- Stiffens the corner of a wheel mount on a cart.
- Datum: the inner corner where a level foot plate meets an upright cheek plate; the rib goes below the foot.
- Foot: 304 stainless, 16 mm thick, 112 mm wide, reaching 55 mm inward from the cheek. Two M10 bolt heads, 16 mm across flats, sit under it, 40 mm either side of the middle and 25 mm from the cheek.
- Cheek: 304 stainless, 16 mm thick, reaching 49 mm down from the foot's underside.
- Load: a laden wheel puts 3 kN upward, 185 mm outside the corner, which is 550 N m. Bumps double it.
- All three plates are welded together. Road spray.
- 12 a year.

Without a rib, the foot alone takes the bending: 550 N m on a plate 112 × 16 mm is 115 MPa, and 230 MPa in a bump. That is over the 205 MPa at which 304 stainless yields. A rib below it, 45 mm deep at the cheek, makes a T-section and brings the laden stress there to about 40 MPa.

The rib stands in the middle, between the bolts. At 16 mm thick it leaves more than 20 mm to each bolt head, enough for a socket. It has the thickness of the plates it joins, so all three can be cut from the same sheet.

It runs 47 mm along the foot and 45 mm down the cheek, so it stops short of both edges and leaves room to carry the weld round its ends. The long side slopes, because the far corner would add little. Both tips are blunt, 8 mm wide, as a sharp tip would burn away in welding. The shape is a plain laser-cut blank.

CAD program (build123d, mm):

```python
"""Mount rib."""

from functools import cache
from build123d import *

MOUNT_T = 16
FOOT_L = 55
RIB_H, RIB_TOE = 45, 8


def outline(points):
    """A closed polygon in the current sketch."""
    Polygon(*points, align=None)


def rib(length, height, toe, t):
    """A gusset that lies against x = 0 and y = 0, with blunt tips."""
    with BuildPart() as gusset:
        with BuildSketch():
            outline([(0, 0), (length, 0), (length, toe), (toe, height), (0, height)])
        extrude(amount=t)
    return gusset.part


@cache
def make_mount_rib():
    """Stands under the foot, between its bolts; x runs inward along the foot and y down the cheek."""
    return rib(FOOT_L - RIB_TOE, RIB_H, RIB_TOE, MOUNT_T)


result = make_mount_rib()
```
